An air cylinder stands upright on a hollow spindle threaded M50 x 1.5, and its rod works down through the spindle. This part joins the two and keeps them in line. Take the top of the spindle's lock nut as height 0: the thread ends at 25 mm, and the cylinder's face lies at 68 mm. From that face a 55 mm centring collar reaches down to 30 mm. The cylinder is screwed to a square steel plate, 15 mm thick with its top at 68 mm, which has a 70.4 mm hole and is to be welded to this part. Screw heads under the plate come within 55 mm of the axis. The cylinder presses down with up to 4.4 kN. Forty a year.

One turned piece can hold both the thread and the centring bore, cut in one clamping so that cylinder and spindle share an axis. S235 is chosen because the plate is welded on.

The lower 25 mm are threaded M50 x 1.5 and take the whole of the spindle's free thread. The foot jams on the lock nut, which passes the load on. Above it the bore opens to 55.2 mm and guides the cylinder's collar over 35 mm.

Outside, the body is 80 mm across, which leaves almost 15 mm to the screw heads for a key. At 53 mm it steps down to 70 mm: the plate drops over this spigot and rests on the step. The spigot ends 3 mm below the plate's top, so a weld there can stay below the cylinder's face.

Stress decides nothing: 4.4 kN on the thinnest ring, 1,455 mm², is 3 MPa.

The model, in CadQuery:

```python
"""Stool nut. It screws onto the spindle and centres the cylinder's ISO 15552 collar.
Heights are from the floor: the lock nut's top, the brief's 0, lies at 2152."""

import cadquery as cq

ARM_Z = 2055
POST_BEARING = dict(d=50, D=90, T=21.75, B=20, C=17, rollers=20, angle=16)  # ISO 355 30210
POST_NUT = (50, 70, 11)
HOUSING_HALF = 83
SPINDLE_TOP = 2177
POST_NUT_Z = ARM_Z + HOUSING_HALF + 3
STOOL_Z = (POST_NUT_Z + POST_NUT[2], 2220)
STOOL_D = 80
STOOL_T = 15
CYLINDER_COLLAR = 55

(z0, z1), thread, collar = STOOL_Z, POST_BEARING["d"], CYLINDER_COLLAR + 0.2
nut = (
    cq.Workplane("XY", origin=(0, 0, z0))
    .circle(STOOL_D / 2)
    .extrude(z1 - STOOL_T - z0)
    .faces("<Z")
    .edges()
    .chamfer(1)
    .faces(">Z")
    .workplane()
    .circle((STOOL_D - 10) / 2)
    .extrude(STOOL_T - 3)
    .faces(">Z")
    .workplane()
    .cboreHole(thread, collar, z1 - 3 - SPINDLE_TOP)
    .faces(">Z")
    .edges()
    .chamfer(1)
)

result = nut
```
